The tilting head of a glass lifter is worked by a hydraulic cylinder through a swinging arm. The arm consists of two equal plates side by side; this is one of them.

- At its foot a 55 mm hub tube passes through both plates and is welded to them. The hub turns on a fixed pin.
- At its far end, 260 mm away, a 30 mm pin joins arm, cylinder and links. It turns in a bronze bush, 38 mm outside and 12 mm long, pressed into each plate.
- Between the two plates sits the cylinder's eye, 33 mm wide. Outside them run the links, whose inner faces are 62 mm apart.
- With the cylinder at full working pressure, each plate carries 35 kN along the line of its two centres, push or pull.

Outdoors, painted; 300 a year.

The force runs straight between the two centres, so a straight, tapering plate is enough. Between the cylinder's eye and a link there is 14.5 mm of room on each side. A 12 mm plate fits with running clearance and matches the bush's length.

It is laser-cut from S355 with a 40 mm radius round the hub and 32 mm round the bush. The weakest section is across the bush's bore: (64 − 38) × 12 = 312 mm², which gives 112 MPa under 35 kN, about a third of yield.

The hub's hole is 55.4 mm, loose enough to slip over the tube before welding, and 12.3 mm of plate is left around it. The 38 mm bore is finished after welding, in line with its twin. Heat pulls the plates slightly, and a pin through two misaligned bushes would bind.

The model, in OpenSCAD:

```openscad
// Rocker.

$fn = 96;

PLATE = 12;
WELD_GAP = 0.4;  // round a boss or tube that is welded into a cut hole
LINK_BUSH_D = 38;
ROCKER_LENGTH = 260;
HUB_D = 55;

linear_extrude(PLATE)
    difference() {
        hull() {
            circle(40);
            translate([ROCKER_LENGTH, 0]) circle(32);
        }
        circle(d = HUB_D + WELD_GAP);
        translate([ROCKER_LENGTH, 0]) circle(d = LINK_BUSH_D);
    }
```
